- Joins a leg's sideways-swing drive to its hip drive. Two a year, usable on left and right.
- Datum: the swing gearhead's output face and its axis. Output: 14 mm recess, six M4 threads on 30 mm.
- The hip gearmotor's axis crosses at a right angle, 28 mm behind that face. Its mounting face looks outward, 45.5 mm from the swing axis: 40 mm square, 40 mm pilot, four M3 bolts on 46 mm.
- The gearhead is waisted. It is full 40 mm square again only from 40 to 48.5 mm behind its mounting face.
- It must go in from behind; a separate cap then closes the back and presses it forward, with two set screws 44.5 mm behind the mounting face.
- Four plates tie the cap on, two on each side, 14 mm inward and 18 mm outward of the swing axis. Each has two M4 screws 20 mm apart, one in either half.
- The cap ends 15.5 mm short of the mounting face. There an aluminium ring, 45 mm square, takes all four M3 bolts from outside: one half of it lies on the gearhead's flange, and the other clamps a 6 mm wall of the carrier against that flange.
- Torque: 20.8 N m about the swing axis, 16 N m about the hip axis.

The carrier is half a box, open at the back so that the gearmotor can drop in and the cap can follow. As a one-off with nut pockets shaped round a bought motor, it is printed in PA12.

The floor against the swing output is 7.75 mm thick. Six countersunk M4 screws go in from inside, with their heads below the gearhead, and each takes 20.8 / (6 × 0.015) = 231 N. A 13.8 mm pilot centres the carrier.

A 6 mm wall at the outer end takes the gearhead's flange. Two of its four bolts pass through this wall, and the ring outside ties them to the other two.

The gearhead must rest where it is full square. A low seat, 6 mm wide and 44.5 mm behind the mounting face, stands 0.25 mm above the floor there. The side walls are 5.75 mm thick and hold inserts for the plates that tie the cap on.

The model, in CadQuery:

```python
"""Hip carrier. The x axis is the swing axis, and the swing gearhead's output face lies at x = -34; behind is -x, and outward is +y."""

import math
import cadquery as cq

HIP_X = -62
HIP_OUT = 85
LEAD_IN = 0.5
TIGHT = 0.04  # across a press fit in nylon
SNUG, ROOM = 0.2, 0.5  # across a printed pilot, and across a printed pocket
CLEAR = {3: 3.4, 4: 4.5}
NUT = {3: (5.5, 2.4)}  # ISO 4032: across flats, height
TIE_PITCH = 20
PILOT_LENGTH = 2
SMALL = dict(side=40, flange=5, pilot=40, nose=15, bolt=3, bolt_circle=46, wall=6, length=48.5)
MEDIUM = dict(nose=21, recess=14, taps=6, tap_circle=30)
PLATE_X = -13
CARRIER_Z, CARRIER_Y, CARRIER_TIES = 26, (-24, 30), (-14, 18)
CAP_SCREW_Y = 1
THIGH_OUT = 25.5
HIP_RECESS = 1
CARRIER_X = PLATE_X - MEDIUM["nose"]
HIP_FLANGE_Y = HIP_OUT - THIGH_OUT + HIP_RECESS - SMALL["nose"]


def polar(circle, count, first=0):
    turns = [math.radians(first + 360 * k / count) for k in range(count)]
    return [(circle / 2 * math.cos(t), circle / 2 * math.sin(t)) for t in turns]


def head_size(thread):
    return 2.24 * thread  # ISO 10642


def motor_plane(w):
    """A workplane across the hip motor's axis, at w outward from its flange face."""
    return cq.Workplane(cq.Plane(origin=(HIP_X, HIP_FLANGE_Y + w, 0), xDir=(1, 0, 0), normal=(0, 1, 0)))


# half shell, which parts at x = HIP_X
wall = SMALL["wall"]
carrier = (
    cq.Workplane("XY")
    .box(CARRIER_X - HIP_X, HIP_FLANGE_Y + wall - CARRIER_Y[0], 2 * CARRIER_Z, centered=(False, False, True))
    .translate((HIP_X, CARRIER_Y[0], 0))
    .edges("|Y and >X")
    .fillet(4)
)

# room for the gearmotor; its flange nuts are pressed into a rib
flats, height = NUT[SMALL["bolt"]]
spots = polar(SMALL["bolt_circle"], 4, 45)
half, behind = (SMALL["side"] + ROOM) / 2, -SMALL["flange"] - SNUG
bolt, rib, lead = spots[0][0], -SMALL["flange"] - height - 3, 2 * LEAD_IN
gap = 2 * (bolt - flats / 2 - 2.5)
carrier = (
    carrier
    .cut(motor_plane(0).circle((SMALL["pilot"] + SNUG) / 2).extrude(wall))
    .cut(motor_plane(behind).rect(2 * half, 2 * half).extrude(-behind))
    .cut(motor_plane(rib).rect(gap, 2 * half).extrude(-rib))
    .cut(motor_plane(rib).rect(2 * half, gap).extrude(-rib))
    .cut(
        motor_plane(behind - height)
        .pushPoints(spots)
        .polygon(6, (flats - TIGHT) / math.cos(math.pi / 6))
        .extrude(height - behind)
    )
    .cut(motor_plane(rib).pushPoints(spots).circle(CLEAR[SMALL["bolt"]] / 2).extrude(wall - rib))
    .cut(motor_plane(rib).rect(2 * half, 2 * half).extrude(CARRIER_Y[0] - HIP_FLANGE_Y - rib))
)

# lead-ins for the flange, at the parting
flange_lead = (
    cq.Workplane("XY", origin=(HIP_X, HIP_FLANGE_Y, 0))
    .polyline([(0, lead), (lead, 0), (lead, behind), (0, behind - lead), (-lead, behind), (-lead, 0)])
    .close()
    .extrude(half, both=True)
)
side_lead = (
    motor_plane(-SMALL["length"] - ROOM)
    .polyline([(0, -half - lead), (lead, -half), (lead, half), (0, half + lead), (-lead, half), (-lead, -half)])
    .close()
    .extrude(SMALL["length"] + ROOM)
)
carrier = carrier.cut(flange_lead).cut(side_lead)

# insert holes for the tie plates
for side in (-1, 1):
    carrier = carrier.cut(
        cq.Workplane("XY", origin=(0, 0, side * CARRIER_Z))
        .pushPoints([(HIP_X + TIE_PITCH / 2, y) for y in CARRIER_TIES])
        .circle(5 / 2)
        .extrude(-side * 6)
    )

base, floor = CARRIER_X - HIP_X - half, HIP_X + SMALL["side"] / 2

# seat under the set screws
seat = cq.Workplane("XY").box(CARRIER_X - floor, 6, SMALL["side"] - 4).translate(((floor + CARRIER_X) / 2, CAP_SCREW_Y, 0))
carrier = carrier.union(seat)

# a short spigot with a lead-in
pilot = (
    cq.Workplane("YZ", origin=(CARRIER_X, 0, 0))
    .circle((MEDIUM["recess"] - SNUG) / 2)
    .extrude(PILOT_LENGTH)
    .faces(">X")
    .chamfer(LEAD_IN)
)
carrier = carrier.union(pilot)

# countersunk screws into the swing gearhead's output
top, r, sunk = head_size(4) / 2, CLEAR[4] / 2, base - 7
screw = (
    cq.Workplane("XY", origin=(CARRIER_X - base, 0, 0))
    .polyline([(-2, 0), (-2, top), (sunk, top), (sunk + top - r, r), (base, r), (base, 0)])
    .close()
    .revolve(360, (0, 0, 0), (1, 0, 0))
)
for z, y in polar(MEDIUM["tap_circle"], MEDIUM["taps"]):
    carrier = carrier.cut(screw.translate((0, y, z)))

result = carrier
```
